Four posts carry the main frame of a 3.9 t underwater vehicle above its skid; you are designing that post. Its foot is joined to the middle of the flat top of an aluminium rail, a channel 80 mm wide and 100 mm high with 8 mm walls, open on its outboard side. Inside the foot, within 10 mm of the post's centre, an 8 mm hole goes down through that top. Its head is joined to an aluminium plate, 80 × 170 × 15 mm, whose underside lies 505 mm above the rail. Two M12 bolts pass through that plate, 62 mm ahead of and behind the post's centre, and need room for their ends. When the vehicle is set down hard on a moving ship, at three times its weight, one post may take half of it: 58 kN in compression. The vehicle dives to 6,000 m, where no closed air space survives, and must drain on deck. Eight a year.

A round tube suits a short column with a load that may come from any side. I take 76 × 6 mm 6061, sawn square to 505 mm and welded at both ends. It stays within the 80 mm rail and leaves 24 mm between its wall and each bolt's centre.

Two 10 mm cross holes, 25 mm from either end, let water in and air out, so the sea's 60 MPa acts on both sides of the wall. On deck the last 20 mm of water leaves through the hole in the rail. They also make the weakest section: π/4 × (76² - 64²) - 2 × 10 × 6 = 1,199 mm². The 58 kN gives 48 MPa there, about half of what 6061 keeps beside a weld. At this length buckling is far off. The rail under the foot, as drawn, does not hold: the post's centre stands 32 mm outboard of its web's face, and even if 140 mm of the 8 mm top shares the 58 kN, it bends at 1,240 MPa, over ten times what it keeps beside a weld. Before the post is made and welded on, the channel must get two 10 mm plates of 6061, 84 mm high and 72 mm deep, welded across it under the post's wall, 35 mm ahead of and behind the post's centre; they alone carry the load at 40 MPa. The post is painted after welding.

The model, in FreeCAD:

```python
"""Skid post."""

import FreeCAD as App
import Part
from FreeCAD import Vector

AFT = Vector(0, 1, 0)
PY = AFT
SKID_Z = 75
DECK_Z = 695
SKID_TOP = SKID_Z + 50
DECK_BOTTOM = DECK_Z - 50
VENT_D = 10
POST_D = 76
POST_WALL = 6
POST_CAP_T = 15


def tube(d, wall, length):
    return Part.makeCylinder(d / 2, length).cut(Part.makeCylinder(d / 2 - wall, length))


def holes(shape, d, depth, way, points):
    return shape.cut([Part.makeCylinder(d / 2, depth, p, way) for p in points])


def across(shape, d, points):
    """Holes along y, at (x, z)."""
    return holes(shape, d, 400, PY, [Vector(x, -200, z) for x, z in points])


def post(length):
    shape = tube(POST_D, POST_WALL, length)
    return across(shape, VENT_D, [(0, 25), (0, length - 25)])


result = post(DECK_BOTTOM - SKID_TOP - POST_CAP_T)
Part.show(result)
```
